We need the lower half of the magnetic ring in a 50 A, 50 Hz current sensor. It gathers the field round a cable and leads it across two gaps to the upper half, whose pole faces lie 1 mm above the window's centre line.

Everything is measured from that centre. The plastic tray's walls stand at radii 12.15 and 19.1 at its floor. Stops in the tray meet the pole faces 3.8 mm below the centre line. Three plastic ribs press from outside; they reach in to radius 18.3 at the floor and can be crushed by 0.2 mm. In each gap sits a Hall device, centred 15.2 mm to the side and 3.3 mm above the floor, 4.1 mm wide and 3 mm long. A circuit board passes 8.4 mm above the floor.

The part is buried in resin. Offset from remanence is blocked in the circuit. Cost matters at 30,000 a year.

The field in the gaps is small: 1.257 x 50 x 1.41 / 9.6 = 9.2 mT at the peak. Ordinary grain-oriented steel is far from saturation, and since remanence is blocked in the circuit, nickel-iron would be money wasted.

I wind 0.23 mm strip into a ring, anneal and impregnate it, then cut it and grind the ends flat. Stacked punchings would need a die and waste the middle of each blank.

Twenty-four turns hold 5.52 mm of steel; with the usual 4% lost between the layers they make 5.75 mm, from radius 12.75 to 18.5. That leaves 0.6 mm to either wall for resin, and crushes the ribs by 0.2 mm. The pole faces are ground 3.8 mm below the centre, where the stops are.

At 6 mm wide, each face covers its Hall device with more than 1 mm to spare at both ends, and the core stays 2.4 mm clear of the board.

The model, in build123d:

```python
"""Lower core. X and Y run from the window's centre, Y toward the upper half; Z = 0 lies 6.3 mm above the tray's floor."""

from build123d import *

WIDTH = 60
DEPTH = 16
WALL = 1.7
FLOOR = WALL - DEPTH / 2
CORE_IN_R = 12.75
CORE_OUT_R = 18.5
CORE_W = 6
LOWER_CUT = 3.8
ABOVE, BELOW = (Align.CENTER, Align.MIN), (Align.CENTER, Align.MAX)
way = -1
cut = LOWER_CUT

with BuildPart() as core:
    with BuildSketch(Plane.XY.offset(FLOOR)):
        Circle(CORE_OUT_R)
        Circle(CORE_IN_R, mode=Mode.SUBTRACT)
        with Locations((0, way * cut)):
            Rectangle(WIDTH, WIDTH, align=BELOW if way > 0 else ABOVE, mode=Mode.SUBTRACT)
    extrude(amount=CORE_W)

result = core.part
```
